- Covers the left rack bracket of a 2U server, hides its rack screw and gives fingers a grip.
- Datum: chassis centre plane (x, outward), body front face (y, rearward), underside (z).
- Steel bracket: front face at y 9.5, 1.5 thick. Two 2.9 x 9.5 tapping screws come through from behind at x 232.55, z 50 and 65.9.
- Body side at x 223, behind y 0.
- Rack screw: M5 x 12, head 9.5 x 3.7, at x 232.55, z 21.4, seated on the bracket around a 6.5 mm hole. It is driven from the front, must stay captive and must leave the rack thread, which starts at y 11.
- Flap over the screw: 15.7 wide, top at z 38.6, front at y -17. Its finger lip, 19.3 wide from z 35.8 to 38.6, stands 4 mm further forward and rests on the ear's front face. It hinges on a 2 x 20 pin at y -14, z 5.5.
- Rack limit: x 241.3, height 88.1.
- Pull: 60 N forward.
- Indoor, flame-retardant; 200,000 a year.

This is a visible shell with little load, so it is moulded in flame-retardant PC-ABS, with one side pin for the hinge hole. The steel bracket behind takes the rack forces.

The shell is cored from behind to walls of about 2 mm. Behind the chamfer the core's end slopes parallel to it, 2 mm away: a core that stopped square at y -9.5 would leave the plastic about 5 mm thick beside the flap and 4 mm above it, which would sink visibly. Beside the flap the core runs on to y -13.5, where it is still 0.5 mm wide, and above the flap to y -15. Below z 9 it stops at y -12, 1 mm short of the hinge pin's hole, so that the pin keeps its seat; the plastic there stays 3 to 4 mm thick, and a faint sink may show at the foot. The wall between this core and the rack screw is nearly 4 mm thick too, but hidden. The shell wraps the body's front corner, clearing the side by 0.4 mm. Two 6.6 mm bosses with 2.35 mm holes take the tapping screws, 30 N each if the pull acts midway between them. A pull at the ear's foot pivots it on the upper boss and loads the lower screw with up to 60 x 65.9 / 15.9 = 249 N. Its 5.5 mm or so of full thread in the plastic shears at about π x 2.35 x 5.5 x 30 MPa = 1,200 N, so it holds.

The flap sits in a pocket 16.3 mm wide. The pocket's floor is a 2 mm web with a 7 mm hole: a driver passes, but the 9.5 mm screw head does not. The web's rear face is at y -5, so a fully undone screw ends at -5 + 15.7 = 10.7. That is out of the rack thread but still inside the bracket's hole. Two ribs 10.2 mm apart stop the head from tipping up or down, and the bracket's hole guides the tip, so the screw starts again with little aiming.

The model, in OpenSCAD:

```openscad
// Left ear.
//
// Drawn at positive x, outward as in the brief, then mirrored: the finished part lies at negative x.

$fn = 96;
eps = 0.01;

T = 1;
HEIGHT = 87.3;
BAND = 222;
SIDES = [-1, 1];
EAR_X = 241.3;
EAR_IN = 215.5;
EAR_FACE = 221;
EAR_FRONT = -17;
EAR_BACK = 9.5;
RACK_X = 232.55;
RACK_Z = 21.4;
EAR_SCREW_Z = [50, 65.9];
EAR_WEB = -5;
GUIDE_GAP = 10.2;  // two ribs keep the undone rack screw in line
GUIDE_T = 1.6;
FLAP_X = [223, 239.3];
FLAP_TOP = 39;
FLAP_PIVOT = [-14, 5.5];
PIN_D = 2;
DRAFT = 0.6;

clear = BAND + T + 0.4;
wall = 2;

// Round bar along y, narrowing from y = start toward y = end.
module drafted_round(start, end, x, z, r) {
    h = abs(end - start);
    translate([x, start, z])
        rotate([start > end ? 90 : -90, 0, 0])
            cylinder(h = h, r1 = r, r2 = r - h * tan(DRAFT));
}

// Sharp-cornered bar along y, size = [x, z], narrowing from y = start toward y = end.
module drafted_rect(start, end, x, z, size) {
    h = abs(end - start);
    inset = 2 * h * tan(DRAFT);
    translate([x, start, z])
        rotate([start > end ? 90 : -90, 0, 0])
            linear_extrude(h, scale = [1 - inset / size[0], 1 - inset / size[1]])
                square(size, center = true);
}

// Round-cornered block from y = start forward to y = end, narrowing toward the end.
module block(start, end, x0, x1, z0, z1, r) {
    hull()
        for (x = [x0 + r, x1 - r], z = [z0 + r, z1 - r])
            drafted_round(start, end, x, z, r);
}

module corner() {
    linear_extrude(HEIGHT)
        polygon([
            [EAR_IN, EAR_FRONT + 7],
            [EAR_IN, EAR_FRONT - 1],
            [EAR_FACE, EAR_FRONT - 1],
            [EAR_FACE, EAR_FRONT]
        ]);
}

module band_space() {
    drafted_rect(EAR_BACK + eps, 0, (EAR_IN - 1 + clear) / 2, HEIGHT / 2,
                 [clear - EAR_IN + 1, HEIGHT + 2]);
}

// plastic left around the flap pin's inner end, up to z 9
module pin_seat() {
    drafted_rect(-14, -12, EAR_FACE, 0, [10, 2 * 9]);
}

// the core's end follows the chamfer, 2 mm behind it
module chamfer_core() {
    difference() {
        union() {
            block(eps, -13.5, EAR_IN + wall, FLAP_X[0] - 1.6, wall, HEIGHT - wall, 0.8);
            block(eps, EAR_FRONT + wall, EAR_FACE - 0.8, clear - 0.3,
                  FLAP_TOP + 1.6, HEIGHT - wall - 0.5, 0.6);
        }
        translate([1.57, 1.24, 0]) corner();
        pin_seat();
    }
}

module shell() {
    difference() {
        block(EAR_BACK, EAR_FRONT, EAR_IN, EAR_X, 0, HEIGHT, 1.5);
        corner();
        band_space();
        chamfer_core();
        block(EAR_BACK + eps, EAR_FRONT + wall, clear + 1.6, EAR_X - wall,
              FLAP_TOP + wall, HEIGHT - wall, 0.8);
        block(EAR_BACK + eps, EAR_WEB, clear + 1.6, EAR_X - wall - 0.4,
              wall + 0.4, FLAP_TOP - 0.4, 0.8);
    }
}

module guides() {
    for (s = SIDES)
        drafted_rect(EAR_WEB - eps, EAR_BACK, RACK_X, RACK_Z + s * (GUIDE_GAP + GUIDE_T) / 2,
                     [16, GUIDE_T]);
}

module flap_recess() {
    drafted_rect(EAR_FRONT - eps, EAR_WEB - wall, (FLAP_X[0] + FLAP_X[1]) / 2, (wall + FLAP_TOP) / 2,
                 [FLAP_X[1] - FLAP_X[0], FLAP_TOP - wall]);
}

// lets a driver in and keeps the screw captive
module driver_hole() {
    translate([RACK_X, EAR_WEB + eps, RACK_Z])
        rotate([90, 0, 0])
            cylinder(h = wall + 2 * eps, d = 7);
}

module posts() {
    for (z = EAR_SCREW_Z)
        drafted_round(EAR_FRONT + wall - eps, EAR_BACK, RACK_X, z, 6.6 / 2);
}

module screw_holes() {
    for (z = EAR_SCREW_Z)
        drafted_round(EAR_BACK + eps, EAR_FRONT + 3, RACK_X, z, 2.35 / 2);
}

module pin_hole() {
    translate([EAR_FACE, FLAP_PIVOT[0], FLAP_PIVOT[1]])
        rotate([0, 90, 0])
            cylinder(h = EAR_X - EAR_FACE, d = PIN_D);
}

module ear() {
    difference() {
        union() {
            shell();
            guides();
            posts();
        }
        flap_recess();
        driver_hole();
        screw_holes();
        pin_hole();
    }
}

mirror([1, 0, 0]) ear();
```
